Background: behind the left hip drive of a walking exoskeleton, this part lets the leg swing sideways and locks it. Datum: left hip axis, x forward, y outward, z up (mm).

Requirements:
- Bolts to a bar's end face at y=7, leaning 13° forward. M8 at (x,z) = (−149.0,141.6) and (−158.9,98.8); 8 mm dowels at (−151.7,130.0) and (−156.2,110.5), reaching y=19.
- Carries a 25 mm stub along x at y=0, z=25, in two 25×28×16.5 bushes with 1.5 mm flanges. The stub's flange is at x=−119, its end cap at x=−174.1.
- Holds an M16×1.5 lock plunger from behind, at y=−45, z=25.
- An 8 mm pin on the stub's flange, 24 mm inboard of its axis and reaching x=−128, must stop after 4° up and 10° down.
- Loads: 88 N m about x, 100 N m about y.
- 80 a year.

Flange and cap leave 55.1 mm. Two bush flanges take 3, so a 52 mm barrel leaves 0.1 mm of end play. It is 62 mm across, which gives room for the stop within its front face: an arc slot 8.1 mm wide and 12 deep that ends the pin's travel both ways.

The lock sits in a lug 45 mm inboard, where 88 N m puts 2 kN on the plunger. Its 16 mm length is all thread.

A 14 mm thick ear rises to the bar and leans with it. The dowels are 20 mm apart, so 100 N m loads each with 5 kN, or 52 MPa on 12 mm of hole. The bolts then only clamp, and their heads sink 5 mm into the ear. Their 14 mm counterbores leave the part's thinnest wall, 1.0 mm to the dowel holes; the 100 N m pushes the dowels along that wall, not against it.

I mill it from 7075, from both ends and the side. Deep arc pockets round the bushes take out weight, and leave walls of 2.4 mm toward the bore and the outside. Two 8.5 mm holes drilled from behind take out more; the barrel's walls are thinnest there, with 1.4 mm between hole and pocket and 1.9 mm between the holes.

CAD program (build123d, mm):

```python
"""Hip knuckle L."""

import math
from collections import namedtuple
from functools import cache
from build123d import *

X, Y, Z = Vector(1, 0, 0), Vector(0, 1, 0), Vector(0, 0, 1)
LEAN = 13  # of the backpack; the hip drives stand upright
ABDUCTION = (-4, 10)
Drive = namedtuple("Drive", "screw top rod start foot spine rail shaft cap skirt ring side_screws dowels sensor_lead outer")
HIP = Drive(74, 160, 110, 45, -175.5, -189, 165, 55, 91, 12, 68, (-32, -80, -135, -180), (-52, -167), 25, 1)
CASE = 38
SLIP = 0.03
STUB_Z = 25
STUB_FLANGE = 7
STUB_STOP_R = 24
KNUCKLE_L, KNUCKLE_R, EAR_Y, BUSH_FLANGE = 52, 31, (-21, -7), 1.5
LOCK_ARM = 45
LOCK_LUG_R = 11.5
LOCK_LUG_L = 16
PELVIS_Z = 82.5
PELVIS_H = 81
SLIDE_BACK = -189
SLIDE_FACE = -165
EAR_BOLT_PITCH = 44
EAR_DOWEL_PITCH = 20  # two dowels take the hip's torque off the bolts
CLEAR = {2.5: 2.9, 3: 3.4, 4: 4.5, 5: 5.5, 6: 6.6, 8: 9}
sin, cos = (lambda a: math.sin(math.radians(a))), (lambda a: math.cos(math.radians(a)))
HIP_BACK = -HIP.screw - CASE
KNUCKLE_X = HIP_BACK - STUB_FLANGE - BUSH_FLANGE
PELVIS_TOP = PELVIS_Z + PELVIS_H / 2


def turned(point, angle):
    """A point of a side view, turned from +z toward +x; a corner radius is kept."""
    x, z, *radius = point
    return (x * cos(angle) + z * sin(angle), z * cos(angle) - x * sin(angle), *radius)


def at(point, normal=Z, x_dir=None):
    """A place whose z points along normal."""
    normal = Vector(normal)
    return Plane(Vector(point), x_dir or (Y if abs(normal.X) > 0.99 else X if abs(normal.X) < 1e-6 else Z), normal).location


def on_side(y, points):
    """Places on a side face, looking away from the middle plane."""
    return [at((x, y, z), Y * math.copysign(1, y)) for x, z in points]


def corner(before, point, after, radius):
    """Start, middle and end of the arc that rounds a corner."""
    a, b = (before - point).normalized(), (after - point).normalized()
    half = math.acos(a.dot(b)) / 2
    reach = radius / math.tan(half)
    return point + a * reach, point + (a + b).normalized() * (radius / math.sin(half) - radius), point + b * reach


def outline(points):
    """A face from corners (x, y) or (x, y, radius)."""
    spots = [Vector(*p[:2]) for p in points]
    arcs = [corner(spots[k - 1], s, spots[(k + 1) % len(spots)], p[2]) if p[2:] and p[2] else (s,) for k, (s, p) in enumerate(zip(spots, points))]
    edges = []
    for arc, following in zip(arcs, arcs[1:] + arcs[:1]):
        if len(arc) == 3:
            edges.append(Edge.make_three_point_arc(*arc))
        if (arc[-1] - following[0]).length > 1e-6:
            edges.append(Edge.make_line(arc[-1], following[0]))
    face = Face(Wire(edges))
    return face if face.normal_at().Z > 0 else -face


def inside_corners(sketch):
    """The sharp corners of a sketch that a cutter has to leave round."""
    found = []
    for face in sketch.faces():
        for vertex in face.vertices():
            spot = Vector(vertex)
            ways = [e.tangent_at(t) * (1 - 2 * t) for e in face.edges() for t in (0, 1) if (e.position_at(t) - spot).length < 1e-5]
            if (between := ways[0] + ways[1]).length > 0.05 and not face.is_inside(spot + between.normalized() * 0.05):
                found.append(vertex)
    return found


def spun(profile):
    """A solid of revolution about z from corners (r, z) or (r, z, radius)."""
    return Solid.revolve(Plane.XZ * outline(profile), 360, Axis.Z)


def cut_holes(places, profile):
    tool = spun([(0, profile[0][1]), *profile])
    add([place * tool for place in places], mode=Mode.SUBTRACT)


def drilled(places, d, depth, lead=0.0, point=False):
    """Holes down from each place, with a 45 degree lead-in or countersink, and a flat end or the drill's point."""
    mouth = [(d / 2 + lead, 0), (d / 2, -lead)] if lead else [(d / 2, 0)]
    cut_holes(places, [*mouth, (d / 2, -depth), (0, -depth - 0.3 * d * point)])


PLUNGER_SEAT = at((KNUCKLE_X - LOCK_LUG_L, LOCK_ARM, STUB_Z), -X)
EAR_BOLTS, EAR_DOWELS = ([turned(((SLIDE_BACK + SLIDE_FACE) / 2, PELVIS_Z + s * pitch / 2), LEAN) for s in (-1, 1)] for pitch in (EAR_BOLT_PITCH, EAR_DOWEL_PITCH))


@cache
def make_hip_knuckle_r():
    """The abduction barrel behind the hip drive, with an ear on the end of the width slide. Origin on the hip's axis."""
    back, low, high = KNUCKLE_X - KNUCKLE_L, PELVIS_TOP - PELVIS_H, PELVIS_TOP
    ear = [turned(p, LEAN) for p in [(-158, low, 8), (-158, high, 6), (-192, high, 6), (-192, low, 8)]]
    with BuildPart() as knuckle:
        with BuildSketch(Plane.YZ.offset(KNUCKLE_X)) as end:
            with Locations((0, STUB_Z)):
                Circle(KNUCKLE_R)
            add(outline([(EAR_Y[0], STUB_Z), (EAR_Y[1], STUB_Z), (EAR_Y[1], 170), (EAR_Y[0], 170)]))
            fillet(inside_corners(end.sketch_local), 10)
        extrude(amount=-KNUCKLE_L - 10)
        with BuildSketch(Plane.XZ):
            add(outline([(KNUCKLE_X, -KNUCKLE_R), (KNUCKLE_X, 68, 4), *ear, (back, 68, 10), (back, -KNUCKLE_R)]))
        extrude(amount=2 * KNUCKLE_R, both=True, mode=Mode.INTERSECT)
        with BuildSketch(Plane.YZ.offset(KNUCKLE_X)) as lug:
            with Locations((0, STUB_Z)):
                Circle(KNUCKLE_R)
                SlotCenterPoint((LOCK_ARM / 2, 0), (LOCK_ARM, 0), 2 * LOCK_LUG_R)
            fillet(inside_corners(lug.sketch_local), 10)
            with Locations((LOCK_ARM, STUB_Z)):
                Rectangle(2 * KNUCKLE_R, 2 * KNUCKLE_R, mode=Mode.INTERSECT)
        extrude(amount=-LOCK_LUG_L)
        drilled([at((KNUCKLE_X, 0, STUB_Z), X), at((back, 0, STUB_Z), -X)], 28, KNUCKLE_L / 2 + 1, 0.5)  # H7 for two 25 x 28 bushes
        with BuildSketch(Plane.YZ.offset(KNUCKLE_X)):
            with Locations((0, STUB_Z)):
                SlotArc(Edge.make_circle(STUB_STOP_R, start_angle=-ABDUCTION[1], end_angle=-ABDUCTION[0]), 8.1)
        extrude(amount=-12, mode=Mode.SUBTRACT)
        with BuildSketch(Plane.YZ.offset(KNUCKLE_X)):  # pockets behind the stub's flange
            with Locations((0, STUB_Z)):
                for start, end in ((140, 210), (250, 312), (42, 56)):
                    SlotArc(Edge.make_circle(22.5, start_angle=start, end_angle=end), 12.2)
        extrude(amount=4 - KNUCKLE_L, mode=Mode.SUBTRACT)
        drilled([at((back, 21.5 * cos(a), STUB_Z + 21.5 * sin(a)), -X) for a in (-17, 11)], 8.5, 34, point=True)  # behind the stub's cap
        drilled([PLUNGER_SEAT], 16, LOCK_LUG_L)  # M16 x 1.5 for the lock pin
        drilled(on_side(EAR_Y[0], EAR_BOLTS), CLEAR[8], EAR_Y[1] - EAR_Y[0])
        drilled(on_side(EAR_Y[0], EAR_BOLTS), 14, 5)
        drilled(on_side(EAR_Y[0], EAR_DOWELS), 8 + SLIP, EAR_Y[1] - EAR_Y[0])
    return knuckle.part


part = make_hip_knuckle_r()

with BuildPart() as left:
    add(mirror(part, Plane.XZ, mode=Mode.PRIVATE))

result = left.part
```
